Some wheels of a crawler track turn on fixed shafts, in oil. At each shaft end, a collar holds the standing half of a face seal and takes the wheel's side thrust.

Sizes from the plane where the seal's two halves meet, outward:
- Shaft: 34.88 in diameter up to a shoulder at 11, then 30.05. The collar must stay tight on it.
- Seal half: a rubber ring 62.8 outside when free, for a 62 mm pocket that ends at 11.
- The turning half needs a 3 mm gap between wheel and collar, half of it on each side of the plane.
- The wheel's bronze bush ends at 10.8, with a face from 35 to 44 in diameter. It pushes with up to 10 kN.
- A flat support stands at 21.5.
- On some wheels a turning lip, at least 74 in bore, reaches over the collar.

Wet grit outside, oil inside. 800 a year.

One turned ring covers seal, thrust and spacing, so a single C45 part made on a lathe is enough.

The 30 mm bore presses onto the 30.05 seat until the pocket's floor meets the shaft's shoulder at 11. The same floor faces the bush with 0.2 mm of end play. Allowing for the bush's chamfers, 10 kN on about 470 mm² is 21 MPa.

The pocket is 62 in diameter and starts at 1.5, which is this side's half of the gap. Its mouth has a 0.8 mm chamfer to lead the rubber in. The outside is 70, so 4 mm of wall stands round the rubber, and the turning lip still clears.

The back is flat and lies at 21.5, so thrust goes straight into the support. A 4 mm chamfer on its outer edge leaves a bearing face 62 in diameter, at less than 5 MPa.

CAD program (CadQuery, mm):

```python
"""Seal collar."""

import math
import cadquery as cq

BRACKET_X = 73
COLLAR_BORE = 30
POCKET_R = 31
POCKET_Z = 11
SEAL_GAP = 1.5
ROLLER_SEAL_Z = 51.5
COLLAR_D = 70
COLLAR_BACK = BRACKET_X - ROLLER_SEAL_Z
COLLAR_CUP = [(COLLAR_BORE / 2, POCKET_Z, 0.5), (POCKET_R, POCKET_Z), (POCKET_R, SEAL_GAP, 0.8), (COLLAR_D / 2, SEAL_GAP, 0.5)]
SEAL_COLLAR = [*COLLAR_CUP, (COLLAR_D / 2, COLLAR_BACK, 4), (COLLAR_BORE / 2, COLLAR_BACK, 0.5)]


def chamfered(profile):
    """The corners of a half section, with its chamfers worked in."""
    points = []
    for k, (r, z, *edge) in enumerate(profile):
        if not any(edge):
            points.append((r, z))
            continue
        for other in (profile[k - 1], profile[(k + 1) % len(profile)]):
            share = edge[0] / math.dist((r, z), other[:2])
            points.append((r + (other[0] - r) * share, z + (other[1] - z) * share))
    return points


result = (
    cq.Workplane("XZ")
    .polyline(chamfered(SEAL_COLLAR))
    .close()
    .revolve(360, (0, 0, 0), (0, 1, 0))
)
```
